A servo for model aircraft, where every gram counts, needs 100,000 a year of the large gear in its third reduction stage. It is driven by a 9-tooth steel pinion of module 0.3, 20 degrees and +0.55 shift, 5.85 mm away, and turns as one with a coaxial steel pinion whose lower end is 3.03 mm across the tooth lands and 1.5 mm long, below a shoulder. From this gear's underside, the neighbouring gears' faces lie 0.4 mm below and 1.9 mm above; a stall brings 82 mN m, in grease.

The centre distance gives 30 teeth with a shift of -0.55, and a tip diameter of 9.27 mm. At a stall the teeth carry 82 mN m / 4.5 mm = 18 N. With 1.5 mm of width at module 0.3 that is 40 MPa, or about 170 MPa with form (3.0, as the negative shift thins the roots) and notch (1.4). 7075-T6 aluminium yields near 500 MPa and weighs about a third as much as steel or brass.

The thickness of 1.5 mm matches the pinion's end and leaves 0.4 mm to the gears on both sides. A flat disc can be blanked from strip, reamed and hobbed.

The bore is a plain 3 mm hole, so the pinion's lands grip it by 0.03 mm at whatever angle they arrive, and no key or spline has to be cut. A 0.1 mm countersink on the upper side leads them in.

CAD program (FreeCAD, mm):

```python
"""Wheel 3."""

import math
import FreeCAD as App
import Part
from FreeCAD import Vector

MODULE = 0.3
PAIR_TEETH, BACKLASH = 39, 0.015
TEETH, SHIFT, ADDENDUM, ANGLE = PAIR_TEETH - 9, -0.55, 1, 20
WHEEL_T = 1.5
WHEEL_BORE = 3  # reamed round; the lands of the pinion's stub teeth grip it
BREAK = 0.1

tip_d = MODULE * (TEETH + 2 * ADDENDUM + 2 * SHIFT)
root_d = MODULE * (TEETH - 2.5 + 2 * SHIFT)


def polar(r, angle):
    return Vector(r * math.cos(angle), r * math.sin(angle), 0)


def half_tooth(r):
    """The angle from a tooth's middle to its involute flank at radius r."""
    angle, pitch_r = math.radians(ANGLE), MODULE * TEETH / 2
    thickness = MODULE * (math.pi / 2 + 2 * SHIFT * math.tan(angle)) - BACKLASH
    roll = math.acos(min(pitch_r * math.cos(angle) / r, 1))
    return thickness / (2 * pitch_r) + math.tan(angle) - angle - math.tan(roll) + roll


def gear_outline():
    """Involute teeth, the first on +x."""
    tip_r, root_r = tip_d / 2, root_d / 2
    start_r = max(MODULE * TEETH / 2 * math.cos(math.radians(ANGLE)), root_r)
    radii = [start_r + (tip_r - start_r) * (k / 5) ** 1.5 for k in range(6)]
    root_half = half_tooth(start_r)
    pitch = 2 * math.pi / TEETH
    edges = []
    for n in range(TEETH):
        middle = n * pitch
        right, left = [[polar(r, middle + side * half_tooth(r)) for r in radii] for side in (-1, 1)]
        right_flank, left_flank = Part.BSplineCurve(), Part.BSplineCurve()
        right_flank.interpolate(right)
        left_flank.interpolate(left)
        right_root = polar(root_r, middle - root_half)
        left_root = polar(root_r, middle + root_half)
        next_root = polar(root_r, middle + pitch - root_half)
        edges += [
            Part.LineSegment(right_root, right[0]).toShape(),
            right_flank.toShape(),
            Part.Arc(right[-1], polar(tip_r, middle), left[-1]).toShape(),
            left_flank.toShape(),
            Part.LineSegment(left[0], left_root).toShape(),
            Part.Arc(left_root, polar(root_r, middle + pitch / 2), next_root).toShape(),
        ]
    return Part.Face(Part.Wire(edges))


disc = gear_outline().extrude(Vector(0, 0, WHEEL_T))
disc = disc.cut(Part.makeCylinder(WHEEL_BORE / 2, WHEEL_T + 2, Vector(0, 0, -1)))
disc = disc.cut(Part.makeCone(WHEEL_BORE / 2, WHEEL_BORE / 2 + BREAK, BREAK, Vector(0, 0, WHEEL_T - BREAK)))

result = disc
Part.show(result)
```
